Please design the protective-earth conductor for a 400 A busbar trunking length. Measure y from the near joint bolt; the next joint bolt is at y = 2,250. Height is from the bar's middle.

The supports have slots 7.2 mm wide for a bar 30 high, with floor corners of radius 1.5. At the near end two flexible copper connectors lap its faces from y = 84 to 125, on M5 bolts at y = 91.5 and 117, 7 above and below the middle. At the far end it enters the next joint's contact plates, which start at y = 2,208; it needs 30 mm of overlap there. A collar 17.6 in diameter surrounds that joint's bolt.

A 4 mm spring pin at y = 2,117.5 anchors it. Two earth links bolt on with M5 at mid-height, at y = 2,060 ± 7 and 2,095 ± 7. It carries 16 kA for 1 s, may weigh 1.5 kg, and 10,000 are needed a year.

The mass limit settles the material. A 30 x 7 bar of this length weighs 1.2 kg in aluminium and about 4 kg in copper, so I take 6101-T6, a conductor alloy, and nickel-plate it for the bolted and clamped joints.

The section is constant, so the bar is sawn from extruded stock with its 1.5 mm corner radii already on; they suit the slot floors. Only holes remain to be drilled.

It runs from y = 84 to 2,240. The far end then overlaps the contact plates by 32 mm and stops 1.2 mm short of the bolt's collar. That small gap is enough because the anchor is only 122 mm away: over a rise of 90 K this end grows 0.25 mm, and the rest of the growth goes to the flexible end.

The M5 holes are 5.3. The pin's hole is 4.0, so the spring pin grips in it.

The part in build123d (millimetres):

```python
"""Earth bar."""

from build123d import *

M5_CLEAR = 5.3
LENGTH = 2250
BAR_T, BAR_H, BAR_R = 7, 30, 1.5
BAR_START, BAR_SHORT = 84, 10  # from the near and the far joint centre
LAP_BOLTS = [(y, z) for y in (91.5, 117) for z in (-7, 7)]
ANCHOR_Y = 132.5
ANCHOR_D = 4
BOND_Y = (2095, 2060)
BOND_BOLTS = (-7, 7)


def across(y):
    """The x-z plane at y; it extrudes toward -y."""
    return Plane.XZ.offset(-y)


def rounds(plane, circles, depth, mode=Mode.SUBTRACT, both=False):
    """Holes or pegs (u, v, diameter) on a plane."""
    with BuildSketch(plane) as plan:
        for u, v, d in circles:
            with Locations((u, v)):
                Circle(d / 2)
    extrude(plan.sketch, depth, both=both, mode=mode)


BAR_HOLES = [(y, z, M5_CLEAR) for y, z in LAP_BOLTS] + [(LENGTH - ANCHOR_Y, 0, ANCHOR_D)]
BOND_HOLES = [(y + v, 0, M5_CLEAR) for y in BOND_Y for v in BOND_BOLTS]
holes = BAR_HOLES + BOND_HOLES
start = BAR_START
end = LENGTH - BAR_SHORT

with BuildPart() as conductor:
    with BuildSketch(across(end)):
        RectangleRounded(BAR_T, BAR_H, BAR_R)
    extrude(amount=end - start)
    rounds(Plane.YZ, holes, BAR_T, both=True)

result = conductor.part
```
